An outdoor cabinet stands on a concrete pad and is held down along its two sides. This part takes the anchors on one side and passes their grip to the side wall.

Take the wall's inner face and the middle of the cabinet's depth as datums. Two M12 anchors stand 45 mm from the wall, 160 mm either side of the middle. They are tightened from above with a socket through 35 mm holes in the floor. The front and rear sills have feet on the pad that end 275 mm from the middle. Cables rise from 118 mm off the wall inward. The floor's folded edge comes down to 70 mm above the pad.

The full cabinet weighs about 217 kg, half of it on each side. The pad is often wet. 4,000 a year.

A channel lying on its back suits both jobs: the flat back takes the anchors on the pad, and an upright leg laps the wall for welding.

It is 90 mm wide, which puts the anchor holes on its centre line, 45 mm from the wall. The part is then symmetrical and can't be fitted the wrong way round. Its inner edge stays 28 mm clear of the cables. The 548 mm length passes between the sill feet with 1 mm at each end.

The legs are 25 mm high, with about 21 mm of flat above the bend for spot welds. The holes are 14 mm for M12. Between the legs there are 86 mm, ample for washer and socket.

Material is 1.9 mm galvanised steel, laser cut, folded twice with a 2 mm inside radius, and powder coated with the welded body.

The part in CadQuery (millimetres):

```python
"""Base channel: its back lies on z = 0, the pad; x = 0 is the middle of the cabinet's depth, y = 0 is 45 mm from the wall's inner face."""

import cadquery as cq

T2, R2 = 1.9, 2  # sheet thickness (14 gauge) and inside bend radius
BASE_W, BASE_LEG, BASE_L = 90, 25, 548
ANCHOR_D = 14
ANCHOR_PITCH = 320

inside = (
    cq.Workplane("XY", origin=(0, 0, T2))
    .box(BASE_L, BASE_W - 2 * T2, BASE_LEG - T2, centered=(True, True, False))
    .edges("|X and <Z")
    .fillet(R2)
)

result = (
    cq.Workplane("XY")
    .box(BASE_L, BASE_W, BASE_LEG, centered=(True, True, False))
    .edges("|X and <Z")
    .fillet(R2 + T2)
    .cut(inside)
    .faces("<Z")
    .workplane(origin=(0, 0, 0))
    .rarray(ANCHOR_PITCH, 1, 2, 1)
    .hole(ANCHOR_D)
)
```
